We need 120 a year, four per robot, to carry its two main tracks; front and rear alike.

The rubber track is 45 mm wide and 1460 round, with half-round 8 mm teeth every 20 mm and cords 1.4 mm outside the rim. A middle guide rib is 9 wide and 5 high. The axles are 470 apart.

Outward from the hull's side: track from 3 to 48. A tensioning screw near the rim stands up to 9. An axle carrier, 120 mm across up to 12, narrows to 54 and ends at 32. The axle's 76 mm flange has its face at 42, a 44 mm pilot and four M4 on a 62 circle; at the front another pulley lands at 50. At the rear the carrier's screws, on a 104 circle at 70, 110, 250 and 290°, are tightened with the track on.

Peak 45 N m; mud and grit.

The track's length fixes the size: (1460 - 940) / 20 = 26 teeth, so the rim is 162.8 mm across. The peak pull, 45 / 0.083 = 540 N, is spread over half of these. Acetal carries that, doesn't rust and cuts quickly. I turn the body and mill the tooth gaps.

The rim starts at 9.5 mm to clear the tensioning screw, so 6.5 mm of track overhangs. A 144 mm recess swallows the carrier. The web, 6 mm thick, stands at the outside, and an 8 mm boss in its middle sits on the axle's flange with four countersunk screws.

The gaps are 9 mm round, 0.5 mm clear of each tooth. A groove 10 wide and 5.5 deep takes the guide rib and keeps the track on.

Eight 25 mm holes on a 110 mm circle let mud out. Set 22.5° from the screws, four of them can stand over the carrier's screws for a key.

The model, in CadQuery:

```python
"""Track pulley."""

import math
import cadquery as cq

LEAD_IN = 0.5
CLEARANCE = {2.5: 2.9, 3: 3.4, 4: 4.5, 5: 5.5, 6: 6.6, 8: 8.4}  # ISO 273
SUNK_HEAD = 2.24  # ISO 10642, in diameters

FLANGE_D, PILOT_D, PULLEY_PCD = 76, 44, 62
WEB_Z = 42
ROOT_Z = 50
TRACK_Z = 3
TRACK_W = 45
TOOTH_PITCH, TOOTH_D, CORD = 20, 8, 1.4  # the cords lie CORD outside the pulley
PULLEY_TEETH = 26
PULLEY_R = round(PULLEY_TEETH * TOOTH_PITCH / math.tau - CORD, 1)
GUIDE_W = 9
GUIDE_H = 5
JACK_BLOCK = (14, 32, 8.5)
PULLEY_Z = JACK_BLOCK[2] + 1  # the rim passes 1 mm clear of the block that holds the tensioning screw; the screw's head lies ahead of the rim

end, land = TRACK_Z + TRACK_W, (TRACK_W - GUIDE_W - 1) / 2
rim_r, flange_r, pilot_r = 144 / 2, FLANGE_D / 2, PILOT_D / 2

pulley = (
    cq.Workplane("XZ")
    .polyline([
        (PULLEY_R - LEAD_IN, PULLEY_Z), (PULLEY_R, PULLEY_Z + LEAD_IN),
        (PULLEY_R, end - LEAD_IN), (PULLEY_R - LEAD_IN, end),
        (flange_r, end),
        (flange_r, ROOT_Z - LEAD_IN), (flange_r - LEAD_IN, ROOT_Z),
        (pilot_r + LEAD_IN, ROOT_Z), (pilot_r, ROOT_Z - LEAD_IN),
        (pilot_r, WEB_Z + LEAD_IN), (pilot_r + LEAD_IN, WEB_Z),
        (rim_r, WEB_Z),
        (rim_r, PULLEY_Z + LEAD_IN), (rim_r + LEAD_IN, PULLEY_Z),
    ])
    .close()
    .revolve(360, (0, 0, 0), (0, 1, 0))
)

groove = (
    cq.Workplane("XY", origin=(0, 0, TRACK_Z + land))
    .circle(PULLEY_R + 1)
    .circle(PULLEY_R - GUIDE_H - 0.5)
    .extrude(TRACK_W - 2 * land)
)
tooth_gaps = (
    cq.Workplane("XY", origin=(0, 0, PULLEY_Z))
    .polarArray(PULLEY_R, 0, 360, PULLEY_TEETH)
    .circle(TOOTH_D / 2 + 0.5)
    .extrude(end - PULLEY_Z)
)
pulley = pulley.cut(groove).cut(tooth_gaps)

# a key reaches all four screws of the rear carrier through them
pulley = (
    pulley.faces(">Z").workplane(origin=(0, 0, ROOT_Z))
    .polarArray(110 / 2, 22.5, 360, 8)
    .hole(25)
)
pulley = (
    pulley.faces(">Z").workplane(origin=(0, 0, ROOT_Z))
    .polarArray(PULLEY_PCD / 2, 0, 360, 4)
    .cskHole(CLEARANCE[4], SUNK_HEAD * 4, 90)
)

result = pulley
```
